A toy quadcopter shaped like a dragonfly needs a coloured cover for its nose and segmented back. Datum: craft's centre, z = 0 at the body's seam, nose toward −y.
- Lies on a domed PP shell whose crown is at z 37.5 near y −20 and which falls to the seam at y −76.
- The shell has two cups of 4.0 mm bore, with floors at z 32.9 (y −22) and z 29.4 (y 23.5). Screws of 1.7 x 5 mm come up through them from inside.
- The shell is open under the nose, behind a sill 0.8 mm thick whose top is at z 5. The opening, which the cover must hide, widens from about 12 mm at y −35 to 32 mm at y −62. The nose must not lift, and no screw can reach it.
- A polycarbonate eye, 12.8 mm wide, is cemented in from inside between y −42 and −61.5. Its flange reaches 1.3 mm beyond the opening.
- No screw may show from outside.
- 100,000 a year.

The cemented eye settles the material. ABS bonds to polycarbonate, while PP would not hold the cement. It is injection moulded with a 0.9 mm wall that follows the shell with a gap of 0.1 mm.

Two bosses, 3.6 mm across, drop into the shell's cups and take the screws from inside. Their roots end within the wall, so nothing breaks through on top.

At the nose a hook 2 mm wide reaches down behind the sill to z 2.5. A lifting nose would have to swing forward, and the hook blocks that.

Four barrel-shaped swellings of 20 mm radius, rising up to 1.6 mm, form the insect's segments and stiffen the narrow strip along the back, which is only about 15 mm wide. The eye's opening is cut straight up, so the mould needs no side core.

The part in build123d (millimetres):

```python
"""Canopy."""

import math
from functools import cache
from build123d import *

CANOPY_WALL = 0.9
DRAFT = 0.6
PLAY, SLIP = 0.1, 0.4  # a close gap, and the room between the sill's top and the web that ties the hook to the nose
LEAD_IN = 0.3  # a pilot's chamfer unless another is given; the bosses here have 0.5
HULL_RIM = ((0, -76), (9, -73.5), (18, -66), (26, -55), (30.5, -40), (31, -25), (29.5, -9), (27.5, 8), (27, 25), (24.5, 42), (18, 54), (9, 60), (0, 61))
BACK = (37.5, -20, 0.7, 87)
RIM_LATITUDE = 4
CANOPY_EDGE = ((0, 36.5), (4.5, 34.5), (7, 27), (7.4, 10), (7.5, -12), (7.7, -29), (10.2, -42), (14, -53), (20, -63), (28, -72))
CANOPY_SILL = 5
NOSE_HOOK_Y, NOSE_HOOK_W, NOSE_HOOK_T = -74.2, 2, 1.2
SEGMENT_YS = (-29.5, -14, 0, 15, 32)
SEGMENT_R, SEGMENT_RISE = 20, 1.6
CANOPY_SCREW_YS, CANOPY_BOSS_L = (-22, 23.5), 4.6
EYE = ((5, -42), (6.5, -50), (6.5, -57.5), (3, -61.5))
PILOT_D = 1.3
BOSS_D = 3.6


def sin(angle):
    return math.sin(math.radians(angle))


def cos(angle):
    return math.cos(math.radians(angle))


def tan(angle):
    return math.tan(math.radians(angle))


def both_sides(half):
    """A closed outline from its half at +x."""
    return [*half, *((-x, y) for x, y in half[::-1] if x)]


def post(d, tip, root, draft=DRAFT):
    """A round along z, d across at its tip, that widens by the draft toward its root."""
    length = abs(root - tip)
    return Solid.make_cone(d / 2, d / 2 + length * tan(draft), length, Plane((0, 0, tip), z_dir=(0, 0, root - tip)))


def rod(d, z0, z1):
    return Solid.make_cylinder(d / 2, z1 - z0, Plane((0, 0, z0)))


def pilot(d, tip, root, lead_in=LEAD_IN):
    """A post with a chamfer at its tip."""
    way = math.copysign(1, root - tip)
    with BuildPart() as pin:
        add(post(d, tip, root))
        chamfer(pin.edges().filter_by(GeomType.CIRCLE).sort_by(Axis.Z, reverse=way < 0)[0], lead_in)
    return pin.part.solid()


def block(width, y0, y1, tip, root, draft=DRAFT):
    """A block about x = 0 that has these sizes at its tip and widens by the draft toward its root."""
    rims = [Wire.make_polygon([(x, y, z) for x, y in both_sides([(width / 2 + g, y0 - g), (width / 2 + g, y1 + g)])])
            for z, g in ((tip, 0), (root, abs(root - tip) * tan(draft)))]
    return Solid.make_loft(rims, ruled=True)


def loop(points, z):
    return Wire([Edge.make_spline([Vector(x, y, z) for x, y in points], periodic=True, parameters=list(range(len(points) + 1)))])


def grown(outline, grow):
    """An anticlockwise outline, moved outward."""
    points = [Vector(p) for p in outline]
    normals = [(b - a).normalized().cross(Vector(0, 0, 1)) for a, b in zip(points[-1:] + points, points[1:] + points[:1])]
    return [((p + n * grow).X, (p + n * grow).Y) for p, n in zip(points, normals)]


@cache
def dome(rim, shape, grow=0):
    """A dome on a rim at the seam, lofted through ever smaller copies of the rim. It runs a little past the seam."""
    height, top_y, fullness, last = shape
    outline, rings = grown(both_sides(rim), grow), []
    for k in range(-1, 12):
        latitude = RIM_LATITUDE + (last - RIM_LATITUDE) * k / 11
        rise = (sin(latitude) - sin(RIM_LATITUDE)) / (sin(last) - sin(RIM_LATITUDE))
        size = (cos(latitude) / cos(RIM_LATITUDE)) ** fullness
        rings.append(loop([(x * size, top_y + (y - top_y) * size) for x, y in outline], math.copysign(abs(height) + grow, height) * rise))
    return Solid.make_loft(rings)


def back(grow=0):
    return dome(HULL_RIM, BACK, grow)


def back_height(y):
    """Height of the back along the middle line."""
    height, top_y, fullness, last = BACK
    size = (y - top_y) / (HULL_RIM[-1 if y > top_y else 0][1] - top_y)
    latitude = min(math.degrees(math.acos(cos(RIM_LATITUDE) * size ** (1 / fullness))), last)
    return height * (sin(latitude) - sin(RIM_LATITUDE)) / (sin(last) - sin(RIM_LATITUDE))


def canopy_seats():
    """Where the canopy's bosses stand in the shell: y and height."""
    return [(y, back_height(y) - CANOPY_BOSS_L) for y in CANOPY_SCREW_YS]


def segments(grow=0):
    """The four swellings of the back: barrels that lie along it."""
    barrels = []
    for y0, y1 in zip(SEGMENT_YS, SEGMENT_YS[1:]):
        a, b = (Vector(0, y, back_height(y) + PLAY + CANOPY_WALL) for y in (y0, y1))
        along = (b - a).normalized()
        up = Vector(1, 0, 0).cross(along)
        half, r = (b - a).length / 2 - 1.6 + 0.4 * grow, SEGMENT_R + grow
        with BuildPart() as barrel:
            with BuildSketch(Plane((a + b) / 2 - up * (SEGMENT_R - SEGMENT_RISE), x_dir=along, z_dir=(-1, 0, 0))):
                with BuildLine():
                    ThreePointArc((-half, r - 0.5), (0, r), (half, r - 0.5))
                    Polyline((half, r - 0.5), (half + 2.5, r - 3.2), (half + 2.5, 0), (-half - 2.5, 0), (-half - 2.5, r - 3.2), (-half, r - 0.5))
                make_face()
            revolve(axis=Axis((a + b) / 2 - up * (SEGMENT_R - SEGMENT_RISE), along))
        barrels.append(barrel.part.solid())
    return barrels


def eye_prism(grow=0):
    with BuildPart() as prism:
        with BuildSketch(Plane.XY.offset(15)) as plan:
            Polygon(*grown(both_sides(EYE)[::-1], grow), align=None)
            fillet(plan.vertices(), 1.5 + grow)
        extrude(amount=BACK[0])
    return prism.part


with BuildPart() as hook:  # it reaches down behind the shell's sill and keeps the nose from lifting
    add(block(NOSE_HOOK_W, NOSE_HOOK_Y, NOSE_HOOK_Y + NOSE_HOOK_T, CANOPY_SILL / 2, BACK[0] / 2))
    add(block(NOSE_HOOK_T, HULL_RIM[0][1], NOSE_HOOK_Y + NOSE_HOOK_T / 2, CANOPY_SILL + SLIP, BACK[0] / 2))
    add(back(PLAY + CANOPY_WALL / 3), mode=Mode.INTERSECT)
with BuildPart() as bosses:  # screw bosses whose roots end inside the sloping wall
    for y, z in canopy_seats():
        with Locations((0, y)):
            add(pilot(BOSS_D, z, z + CANOPY_BOSS_L + SEGMENT_RISE + CANOPY_WALL, 0.5))
            add(rod(PILOT_D, z, z + CANOPY_BOSS_L + 0.5), mode=Mode.SUBTRACT)
    add(segments(-CANOPY_WALL / 3), mode=Mode.INTERSECT)
with BuildPart() as canopy:
    add(back(PLAY + CANOPY_WALL))
    add(segments())
    with BuildSketch():
        with BuildLine():
            Spline(*[(-x, y) for x, y in CANOPY_EDGE[:0:-1]], *CANOPY_EDGE)
            x, y = CANOPY_EDGE[-1]
            Polyline((x, y), (x, y - 15), (-x, y - 15), (-x, y))
        make_face()
    extrude(amount=BACK[0] + 10, dir=(0, 0, 1), mode=Mode.INTERSECT)
    add(back(PLAY), mode=Mode.SUBTRACT)
    add(segments(-CANOPY_WALL), mode=Mode.SUBTRACT)
    add(eye_prism(), mode=Mode.SUBTRACT)
    add([hook.part, bosses.part])

result = canopy.part
```
